- A fixed stud on which a small bronze gear turns, on top of an aluminium post.
- Post: 7.5 mm across, with a flat top (the datum). In it is a 5 mm hole, 2.5 mm deep with a flat floor, and on the same axis an M2 thread that goes 5 mm deeper.
- Gear: 3 mm thick, bore 5.01 mm. It needs 0.1 to 0.2 mm of end play and must not climb off.
- Radial load 48 N, at up to 840 rpm both ways.
- Above the post, neighbouring gears leave a radius of 5 mm round the axis, and a wheel sweeps across 4.2 mm above the datum.
- Grease is renewed yearly. Two in each machine head, 500 heads a year.

One turned piece does three jobs: it locates in the post, carries the gear and retains it. Stainless 303 cuts well and pairs with the bronze gear.

The 4.98 mm diameter fits both the post's hole and the gear. The foot stands on the hole's floor, so tightening the screw cannot pinch the gear. The journal rises 3.15 mm above the post and so sets 0.15 mm of end play by itself, without shims.

A head 7.5 mm across and 0.6 mm thick keeps the gear on and stays inside the 5 mm radius. An M2 countersunk screw passes through a 2.2 mm hole and lies flush, so the top is 3.75 mm above the post and clears the wheel by 0.45 mm. A slim taper on the foot helps it into the hole. All diameters come from one chucking, which keeps journal and foot in line.

The model, in CadQuery:

```python
"""Idler axle."""

import cadquery as cq

LEAD_IN = 0.3
CLEARANCE = {2: 2.2, 2.5: 2.7, 3: 3.4}  # drills for screws to pass
SUNK_HEAD = {2: 4.5, 2.5: 5.6}  # ISO 10642
GEAR_FACE = 3
IDLER_PLAY = 0.15
AXLE_SEAT_D = 5
AXLE_SEAT_L = 2.5
AXLE_HEAD_D = 7.5
AXLE_HEAD_H = 0.6
SLIP = 0.02  # comes off the stud, so that it slides into the post's hole


def half_section(points):
    """The sketch of a turned piece, from (diameter, z) corners."""
    return cq.Workplane("XZ").polyline([(d / 2, z) for d, z in points]).close()


AXLE_D, AXLE_JOURNAL_L = AXLE_SEAT_D - SLIP, GEAR_FACE + IDLER_PLAY
AXLE_TOP = AXLE_JOURNAL_L + AXLE_HEAD_H
AXLE_OUTLINE = [(AXLE_D - 2 * LEAD_IN, -AXLE_SEAT_L), (AXLE_D, 2 * LEAD_IN - AXLE_SEAT_L), (AXLE_D, AXLE_JOURNAL_L), (AXLE_HEAD_D, AXLE_JOURNAL_L), (AXLE_HEAD_D, AXLE_TOP)]

axle = (
    half_section([(0, -AXLE_SEAT_L), *AXLE_OUTLINE, (0, AXLE_TOP)])
    .revolve(360, (0, 0), (0, 1))
    .faces(">Z")
    .workplane(origin=(0, 0, AXLE_TOP))
    .cskHole(CLEARANCE[2], SUNK_HEAD[2], 90)
)

result = axle
```
